Each of the two cabinet doors on a press-loading robot has a quarter-turn lock, and the piece wanted here is the tongue that turns behind the door jamb: 400 a year. The lock's spindle ends in an 8 mm square with an M6 thread in its end. The jamb's edge lies 32 mm from the spindle's axis. Seen from outside, the key turns clockwise to lock.

With the door shut, the shoulder that the tongue bears on is level with the inner face of the cabinet wall. A foam seal then has to be squeezed by 4 mm. Before locking, the door stands out by that much, and turning the key should pull it in. The load is only the seal's spring. The tongue rubs on painted steel for years, in oily air.

A flat tongue would strike the jamb's edge, because it starts 4 mm too far out. The leading side is therefore bent 20° into the cabinet over 17 mm, which drops its tip by 17 x sin 20° = 5.8 mm. It slips behind the wall with 1.8 mm to spare, and the slope then draws the door onto its seal.

The tongue reaches 45 mm from the axis, so it overlaps the jamb by 13 mm. Its arm is 20 mm wide and 4 mm thick, stiff enough for a foam seal and thick enough for the square to drive. The hole is 8.2 mm square, an easy slide on the spindle.

Paint would soon rub off a sliding ramp, so the part is bare 304 stainless. It is laser-cut, bent once and tumbled, which rounds the edge that runs over the cabinet's paint.

The model, in build123d:

```python
"""Lock tongue. Its leading edge is bent away from the wall: this ramp passes behind the jamb first, and draws the door onto its seal.
The spindle's axis is x = y = 0, and z points out of the cabinet: the face z = 4 bears on the spindle's shoulder."""

import math
from build123d import *

def polar(radius, *angles):
    return [(radius * math.cos(math.radians(a)), radius * math.sin(math.radians(a))) for a in angles]


def shifted(spots, du=0, dv=0):
    return [(u + du, v + dv) for u, v in spots]


CENTRE = [(0, 0)]
THICK_SHEET = 4
LOCK_SQUARE = 8
TONGUE_L, TONGUE_W, RAMP_Y, RAMP_L, RAMP_ANGLE = 45, 20, 12, 17, 20


def top(z, spots=CENTRE):
    return [Pos(x, y, z) for x, y in spots]


CUT = Mode.SUBTRACT


def pad(places, width, height, depth, radius=0, mode=Mode.ADD):
    with BuildSketch(*places) as section:
        RectangleRounded(width, height, radius) if radius else Rectangle(width, height)
    extrude(section.sketch, depth, mode=mode)


def window(places, width, height, depth, radius=0):
    pad(places, width, height, -depth, radius, CUT)


def folded(plane, outside, thickness, depth):
    """Bent sheet with an inside radius of one thickness. The metal lies to the left of the line."""
    points = [Vector(*p) for p in outside]
    ways = [(b - a).normalized() for a, b in zip(points, points[1:])]
    normals = [Vector(-w.Y, w.X) for w in ways]
    mitres = [(a + b) / (1 + a.dot(b)) for a, b in zip(normals[:1] + normals, normals + normals[-1:])]
    inside = [p + m * thickness for p, m in zip(points, mitres)]
    with BuildSketch(plane) as section:
        Polygon(*points, *reversed(inside), align=None)
        for k in range(1, len(points) - 1):
            radii = (2, 1) if ways[k - 1].cross(ways[k]).Z > 0 else (1, 2)
            for corner, radius in zip((points[k], inside[k]), radii):
                fillet(section.vertices().sort_by_distance(corner)[0], radius * thickness)
    extrude(section.sketch, depth, dir=plane.z_dir)


ramp = shifted(polar(RAMP_L, -RAMP_ANGLE) + [(0, 0), (-RAMP_Y, 0)], RAMP_Y, THICK_SHEET)
with BuildPart() as piece:
    pad(top(0, [((TONGUE_W / 2 - TONGUE_L) / 2, 0)]), TONGUE_L + TONGUE_W / 2, TONGUE_W, THICK_SHEET, 6)
    folded(Plane.YZ.offset(-TONGUE_L), ramp, THICK_SHEET, TONGUE_W)
    window(top(THICK_SHEET), LOCK_SQUARE + 0.2, LOCK_SQUARE + 0.2, THICK_SHEET)

result = piece.part
```
